Under a wafer chuck that turns 5 degrees each way, this part holds the outer ring of a crossed roller bearing, 60 × 76 × 8, and turns with it. Heights count from the bearing's underside. Below, a fixed boss 64 across reaches up to 0, and a fixed plate lies at -3.65, with a 12 hole at radius 43.5 in which a 3 mm pin must end the swing. Above, a hub 96 across presses a 76 spigot, 3 long, on the bearing; six M3 screws come down at radius 43.5, every 60 degrees, and in mid swing the 12 hole lies halfway between two of them. An encoder tape 6 wide sticks on a 96 diameter. The motor gives 0.3 N m at most. 60 a year.

The bearing has to be clamped without play, so its outer ring lies on a lip, and the hub's spigot presses it down. From lip to top the ring measures 10.7, while bearing and spigot make 11: the 0.3 gap means that the screws always load the bearing and never just close hub on ring.

It is turned and bored from 6061 tube. The seat is 76 and the outside 96, to take the tape; the 10 wall leaves 4 inside and 3 outside the M3 threads. The lip is 2 thick with a 71 bore, clear of the 64 boss, and its underside runs 1.65 above the plate. A reamed hole holds the stop pin, which has (12 - 3) / 2 = 4.5 each way, or 5.9 degrees at radius 43.5. Anodising spares the fits.

CAD program (FreeCAD, mm):

```python
"""Theta ring. The bearing's outer ring lies on its lip, at z = 10; the brief's heights count from there."""

import math
import FreeCAD as App
import Part
from FreeCAD import Vector


def polar(radius, angle):
    return radius * math.cos(math.radians(angle)), radius * math.sin(math.radians(angle))


def circle_of(radius, count, start=0):
    return [polar(radius, start + 360 * k / count) for k in range(count)]


SNUG = 0.02
EDGE = 0.5  # chamfer on turned edges
NIP = 0.3  # a seat is so much shallower for each bearing in it, so that the clamp bears on the narrowest rings of ISO 492
DOWEL_D = 3
HUB_D = 96
CHUCK_SCREWS = circle_of(43.5, 3, 60)
THETA_BEARING = (60, 76, 8)
THETA_BEARING_Z = 10
THETA_RING_Z = (8, 21)
HUB_SCREWS = circle_of(43.5, 3)
THETA_STOP = polar(43.5, 210)


def holes(d, start, end, at):
    return [Part.makeCylinder(d / 2, end - start, Vector(x, y, start)) for x, y in at]


def turned(profile):
    """Revolves corners (radius, z) about z."""
    points = [Vector(r, 0, z) for r, z in profile]
    face = Part.Face(Part.makePolygon(points + points[:1]))
    return face.revolve(Vector(0, 0, 0), Vector(0, 0, 1), 360)


low, high, seat, rim = THETA_RING_Z[0], THETA_RING_Z[1] - NIP, THETA_BEARING[1] / 2, HUB_D / 2
ring = turned([(seat - 2.5, low), (rim - EDGE, low), (rim, low + EDGE), (rim, high), (seat + EDGE, high), (seat, high - EDGE), (seat, THETA_BEARING_Z), (seat - 2.5, THETA_BEARING_Z)])
ring = ring.cut(holes(3, low, high, HUB_SCREWS + CHUCK_SCREWS))
ring = ring.cut(holes(DOWEL_D - SNUG, low, high, [THETA_STOP]))

result = ring
Part.show(result)
```
